- Customers screw their suction frames to this part, which sits on a robot's tilting wrist.
- Datum: the point on the wrist's flat mounting face opposite its pivot, with the face upright.
- Wrist: four M4 threads, 20 mm apart across and 22 mm apart in height, centred on the datum.
- Suction frame: four M6 screws on 50 mm across × 40 mm in height; it needs a flat front. Frame and moulding weigh 3 kg, centre up to 100 mm in front.
- End stops: padded screws, 8 mm across, press on the back at both ends of the swing. They land 22 mm either side of the middle, 36 mm above and 23 mm below the datum, with up to 180 N a pair.
- Weight here costs lifting force, so keep it light. 300 a year.

Light and flat points to aluminium: 6061-T6, milled from plate, 72 × 70 × 8 mm and about 0.1 kg.

The end stops set the outline. Their pads reach 40 mm above the datum and 27 mm below, so the plate runs from 42 above to 28 below and sits 7 mm high on the wrist. The M6 pattern is centred on the plate, not on the pivot, which keeps its holes 2.5 mm or more away from the pads.

Eight millimetres gives each M6 eight turns of thread. The load's 2.9 N m over 40 mm is about 74 N on a pair of screws, so the threads have plenty in hand. The four M4 screws to the wrist are sunk in counterbores 4.5 mm deep, and the front stays flat for the frame.

CAD program (build123d, mm):

```python
"""Tool plate. Origin in the back face, opposite the pivot. Four M6 threads take the suction frame."""

from build123d import *

X, Y, Z = Vector(1, 0, 0), Vector(0, 1, 0), Vector(0, 0, 1)
CLEAR = {3: 3.4, 4: 4.5, 5: 5.5, 6: 6.6, 8: 9, 10: 11, 16: 17.5}
COUNTERBORE = {4: (8, 4.5), 5: (9.5, 5.5), 6: (11, 6.5), 8: (14.5, 8.5)}  # diameter, depth
KNUCKLE_SCREWS = (20, 22)
TOOL_PLATE, TOOL_PLATE_UP, TOOL_HOLES = (72, 70, 8), 7, (50, 40)


def span(size, middle=0):
    return middle - size / 2, middle + size / 2


def grid(a, b, centre=(0, 0)):
    return [(p, q) for p in span(a, centre[0]) for q in span(b, centre[1])]


def at(point, way=Z, x=None):
    """A place at point whose z axis is way."""
    return Location(Plane(origin=Vector(point), z_dir=way, x_dir=x or (Y if abs(way.X) > 0.5 else X)))


def boss(points, way, d, length, mode=Mode.ADD):
    with Locations(*[at(p, way) for p in points]):
        Cylinder(d / 2, length, align=(Align.CENTER, Align.CENTER, Align.MIN), mode=mode)


def drill(points, way, d, depth):
    boss(points, way, d, depth, Mode.SUBTRACT)


def counterbore(points, way, size, depth):
    drill(points, way, CLEAR[size], depth)
    drill(points, way, *COUNTERBORE[size])


def outline(*corners):
    """A polygon; a third number rounds that corner."""
    points = [c[:2] for c in corners]
    clockwise = sum(a[0] * b[1] - a[1] * b[0] for a, b in zip(points, points[1:] + points[:1])) < 0
    with BuildSketch() as shape:
        Polygon(*(points[::-1] if clockwise else points), align=None)
        for x, y, radius in [c for c in corners if len(c) > 2]:
            fillet(shape.vertices().sort_by_distance((x, y, 0))[0], radius)
    return shape.sketch


def prism(sketch, axis, between, mode=Mode.ADD):
    """Extrudes a sketch of (y, z) along X, of (x, z) along Y, or of (x, y) along Z."""
    low, high = sorted(between)
    plane = Plane.YZ.offset(low) if axis is X else Plane.XZ.offset(-low) if axis is Y else Plane.XY.offset(low)
    extrude(plane * sketch, amount=high - low, dir=axis, mode=mode)


def rounded(x, y, radius):
    return outline((x[0], y[0], radius), (x[1], y[0], radius), (x[1], y[1], radius), (x[0], y[1], radius))


wide, high, thick = TOOL_PLATE
with BuildPart() as plate:
    prism(rounded(span(wide), span(high, TOOL_PLATE_UP), 3), Y, (-thick, 0))
    counterbore([(x, -thick, z) for x, z in grid(*KNUCKLE_SCREWS)], Y, 4, thick)
    drill([(x, 0, z) for x, z in grid(*TOOL_HOLES, (0, TOOL_PLATE_UP))], -Y, 6, thick)

result = plate.part
```
